The back of a fume chamber closes it between floor and filter housing, helps to carry that housing (up to 30 kg) and lets cords and hoses in. From the enclosure's rear plane, the bench and the middle line, its chamber face is 39 mm forward, the floor's top is at 1.2 mm and the housing's underside at 600 mm; clear side panels have their inner faces 305 mm out and start 7 mm forward, with M6 screws 24 mm forward at heights of 116, 308 and 500 mm, and the housing has M4 studs pointing down 22 mm forward, at 0 and 120 mm to either side. Two rubber grommets for 45 mm holes in 1.2 mm sheet sit 160 mm either side at a height of 116 mm; the face is wiped with detergent and its foot stands in spills, and we need 400 a year.

A pan of 1.2 mm DC01 steel with its flanges turned to the rear gives the chamber a flat face to wipe and keeps nuts out of it. It is laser cut, folded, welded to the floor and powder coated.

The flanges are 32 mm deep. The side ones hold six M6 clinch nuts in 8.7 mm holes, and 9 mm lips stiffen their free edges. If the wall carried the whole 300 N alone, the two side flanges would see 300 / (2 x 32 x 1.2) = 4 MPa.

The top flange lies under the housing, with 5 mm holes for its three M4 studs. These locate the housing as it is lowered.

The grommet holes are 45 mm across, and the sheet suits their groove. Their lower edges are 93 mm above the bench, well clear of any spill.

CAD program (build123d, mm):

```python
"""Rear wall."""

from build123d import *

SHEET = 1.21
RELIEF, SEAM = 0.6, 0.5  # at folded corners, which are welded shut, but drawn open
CLINCH_HOLE = {3: 4.2, 4: 5.4, 6: 8.7}
HALF = 305  # to the inside of a side panel
CEILING = 600
WALL_BACK, WALL_X, WALL_LIP = 7, 39, 9
WALL_SCREW_X, WALL_SCREW_Z = 24, (116, 308, 500)
WALL_STUD_X, WALL_STUD_Y = 22, (-120, 0, 120)  # they pilot the housing onto the rear wall, hold it and earth the wall
GROMMET_Y = 160
GROMMET_Z = 116
GROMMET_HOLE = 45
LOW = (Align.CENTER, Align.CENTER, Align.MIN)
SIDES = (-1, 1)
FORE = (1, 0, 0)


def facing(point, way):
    return Plane(point, z_dir=way).location


WALL_SCREWS = [(WALL_SCREW_X, z) for z in WALL_SCREW_Z]


def folded(points, radii=None, t=SHEET):
    """The section of a bent sheet, which lies to the left of the line through the points; radii are inside ones."""
    face = [Vector(p) for p in points]
    lefts = [Vector(a.Y - b.Y, b.X - a.X).normalized() for a, b in zip(face, face[1:])]
    back = [p + (a + b) * t / (1 + a.dot(b)) for p, a, b in zip(face, lefts[:1] + lefts, lefts + lefts[-1:])]
    with BuildSketch() as section:
        Polygon(*face, *back[::-1], align=None)
        for p, q, a, b, radius in zip(face[1:], back[1:], lefts, lefts[1:], radii or [round(t, 1)] * 4):
            outer, inner = (p, q) if a.cross(b).Z > 0 else (q, p)
            fillet(section.vertices().sort_by_distance(inner)[0], radius)
            fillet(section.vertices().sort_by_distance(outer)[0], radius + t)
    return section.sketch


def channel(width, height, lip=0, t=SHEET):
    right = [(width / 2, 0), (width / 2, height)] + [(width / 2 - lip, height)] * bool(lip)
    return folded([(-x, z) for x, z in reversed(right)] + right, t=t)


def pan(length, width, height, side_lip=0, t=SHEET):
    """A sheet with four walls folded up; the side walls close over the end walls."""
    bend = t + round(t, 1)
    foot = bend + RELIEF
    with BuildPart() as part:
        extrude(Plane.XZ * channel(length, height, t=t), width / 2 - bend, both=True)
        extrude(Plane.YZ * channel(width, height, side_lip, t), length / 2 - bend, both=True)
        with Locations((0, 0, foot)):
            with GridLocations(0, width - t, 1, 2):
                Box(length, t, height - foot * (2 if side_lip else 1), align=LOW)
            with GridLocations(length - t, 0, 2, 1):
                Box(t, width - 2 * (t + SEAM), height - foot, align=LOW)
    return part.part


middle = (CEILING + SHEET) / 2
with BuildPart() as wall:
    with Locations(Pos(WALL_X, 0, middle) * Rot(0, -90, 0)):
        add(pan(CEILING - SHEET, 2 * HALF, WALL_X - WALL_BACK, side_lip=WALL_LIP))
    with Locations(*[facing((WALL_X, s * GROMMET_Y, GROMMET_Z), FORE) for s in SIDES]):
        Hole(GROMMET_HOLE / 2)
    with Locations(*[facing((x, 0, z), (0, 1, 0)) for x, z in WALL_SCREWS]):
        Hole(CLINCH_HOLE[6] / 2)
    with Locations(*[(WALL_STUD_X, y, CEILING) for y in WALL_STUD_Y]):
        Hole(2.5, SHEET)

result = wall.part
```
